A microscope's photo port carries a 1 kg C-mount camera through this part, which also guides a sliding lens holder; it is wiped with ethanol, must weigh under 100 g and keep stray light off the sensor, and 2,000 are needed a year. Heights run from the port's rim: the port is 30.00 mm in bore, with a round-tipped 250 N clamp screw 4 mm down; the camera seats at 23.5 mm, on a 25.4 mm x 32 tpi male thread at most 4 mm long; the 25.45 mm holder slides between 0.25 and 18.75 mm. At 10.5 mm a radial 5.95 mm shaft with an O-ring has its 7 mm head's underside 22.8 mm from the optical axis, kept in by an axial M3 screw at 20.5 mm radius, and a quarter turn round an M3 cap screw locks the holder, its 5.5 mm head's underside 19.7 mm out.

Three fits share one axis, so this is one piece, turned in two chuckings with spigot, shoulder and 25.5 mm bore cut in the same one. In 6061-T6 it weighs about 80 g; steel would be near 240 g. Black anodising and nine V-grooves in the nose cut reflections.

The 48 mm drum gives the shaft a bore 10.05 mm long and a recess 1.2 mm deep for its head. The bearing's mouth opens to 6.6 mm to lead the O-ring in. The lock screw's counterbore stops 18.3 mm from the axis, 1.4 mm short of the head, so the screw presses the holder and not the body.

The spigot is 29.97 mm across. Its groove slopes outward toward the tip, so the clamp screw pulls the shoulder down; the cost is a wall only 1 mm thick at the groove's floor. The spigot's root radius is sunk 0.1 mm into the shoulder, clear of a sharp port edge.

The part in CadQuery (millimetres):

```python
"""Body."""

from math import radians, tan
import cadquery as cq

DRUM_D, DRUM_L = 48, 19
CONE_L, CONE_ANGLE = 4.5, 30  # toward the camera
SPIGOT_D, SPIGOT_L = 29.97, 8
TIP_LAND, ROOT_LAND = 2, 0.8
TIP_ANGLE = 20  # lead-in to the port
UNDERCUT, UNDERCUT_ANGLE = 0.1, 5  # sinks the root's radius into the shoulder, so that it seats on a sharp port
GROOVE_D, FLANK_ANGLE = 27.5, 30  # dovetail for the port's clamp screw
NOSE_D = 25.4
NOSE_L = 3.9
NOSE_RELIEF_D, NOSE_RELIEF_W = 24.2, 1.3
NOSE_BORE = 21
BAFFLES, BAFFLE_PITCH, BAFFLE_DEPTH = 9, 0.5, 0.2  # V-grooves against glare
BORE_D = 25.5  # H7 once anodised
BORE_END = 21
ROOT_R, LEAD, CHAMFER, BREAK = 0.5, 0.5, 0.3, 0.15
CAMERA_Z = DRUM_L + CONE_L
NOSE_Z = CAMERA_Z + NOSE_L
FLAT_D = DRUM_D - 2 * CONE_L / tan(radians(CONE_ANGLE))
TIP_D = SPIGOT_D - 2 * LEAD * tan(radians(TIP_ANGLE))
UNDERCUT_D = SPIGOT_D + 2 * UNDERCUT / tan(radians(UNDERCUT_ANGLE))
FLANK_Z = TIP_LAND - SPIGOT_L
GROOVE_Z = FLANK_Z + (SPIGOT_D - GROOVE_D) / 2 / tan(radians(FLANK_ANGLE))
BAFFLE_Z = NOSE_Z - CHAMFER - 2 * BAFFLE_DEPTH
CONTROL_Z = 10.5
FOCUS_RECESS_D, LOCK_RECESS_D = 7.5, 7
FOCUS_SEAT, LOCK_FLOOR = 22.8, 18.3  # their floors, from the axis
JOURNAL_BORE = 6  # H7
JOURNAL_MOUTH, MOUTH_ANGLE = 6.6, 60  # leads the O-ring in
KEEPER_R = 20.5
SCREW_D = 3
SCREW_MOUTH = 3.2
JOURNAL_L = 9.8


def rims(part, *places):
    """The circular edges at the given (diameter, z)."""
    return part.edges("%CIRCLE").filter(
        lambda e: any(abs(2 * e.radius() - d) < 1e-3 and abs(e.Center().z - z) < 1e-3 for d, z in places))


def section(*points):
    """Half section from (diameter, z) corners."""
    return cq.Workplane("XZ").polyline([(d / 2, z) for d, z in points]).close()


body = section(
    (BORE_D, -SPIGOT_L), (TIP_D, -SPIGOT_L), (SPIGOT_D, LEAD - SPIGOT_L), (SPIGOT_D, FLANK_Z),
    (GROOVE_D, GROOVE_Z), (GROOVE_D, -ROOT_LAND), (SPIGOT_D, -ROOT_LAND), (SPIGOT_D, UNDERCUT),
    (UNDERCUT_D, 0), (DRUM_D, 0), (DRUM_D, DRUM_L),
    (FLAT_D, CAMERA_Z), (NOSE_RELIEF_D, CAMERA_Z), (NOSE_RELIEF_D, CAMERA_Z + NOSE_RELIEF_W),
    (NOSE_D, CAMERA_Z + NOSE_RELIEF_W), (NOSE_D, NOSE_Z), (NOSE_BORE, NOSE_Z),
    (NOSE_BORE, BORE_END), (BORE_D, BORE_END),
).revolve(360, (0, 0, 0), (0, 1, 0))
body = rims(body, (GROOVE_D, -ROOT_LAND), (BORE_D, BORE_END)).fillet(ROOT_R)
body = rims(body, (SPIGOT_D, UNDERCUT)).fillet(UNDERCUT)
body = rims(body, (NOSE_D, NOSE_Z)).chamfer(LEAD)
body = rims(body, (DRUM_D, 0), (BORE_D, -SPIGOT_L), (NOSE_BORE, NOSE_Z),
            (NOSE_D, CAMERA_Z + NOSE_RELIEF_W)).chamfer(CHAMFER)
body = rims(body, (SPIGOT_D, -ROOT_LAND)).chamfer(BREAK)

# Baffle grooves in the nose
baffle = section(
    (NOSE_BORE, -BAFFLE_DEPTH), (NOSE_BORE + 2 * BAFFLE_DEPTH, 0), (NOSE_BORE, BAFFLE_DEPTH),
).revolve(360, (0, 0, 0), (0, 1, 0))
for i in range(BAFFLES):
    body = body.cut(baffle.translate((0, 0, BAFFLE_Z - i * BAFFLE_PITCH)))

# Bearing of the radial shaft, and the lock screw's hole a quarter turn on
body = (
    body.copyWorkplane(cq.Workplane("YZ", origin=(DRUM_D / 2, 0, CONTROL_Z)))
    .cboreHole(JOURNAL_BORE, FOCUS_RECESS_D, DRUM_D / 2 - FOCUS_SEAT, DRUM_D / 2)
    .copyWorkplane(cq.Workplane("YZ", origin=(FOCUS_SEAT, 0, CONTROL_Z)))
    .cskHole(JOURNAL_BORE, JOURNAL_MOUTH, MOUTH_ANGLE, JOURNAL_L)
    .copyWorkplane(cq.Workplane("ZX", origin=(0, DRUM_D / 2, CONTROL_Z)))
    .cboreHole(SCREW_D, LOCK_RECESS_D, DRUM_D / 2 - LOCK_FLOOR, DRUM_D / 2)
)

# Keeper's hole, from the shoulder into that bearing
body = (
    body.copyWorkplane(cq.Workplane("YX", origin=(KEEPER_R, 0, 0)))
    .cskHole(SCREW_D, SCREW_MOUTH, 90, CONTROL_Z)
)

result = body
```
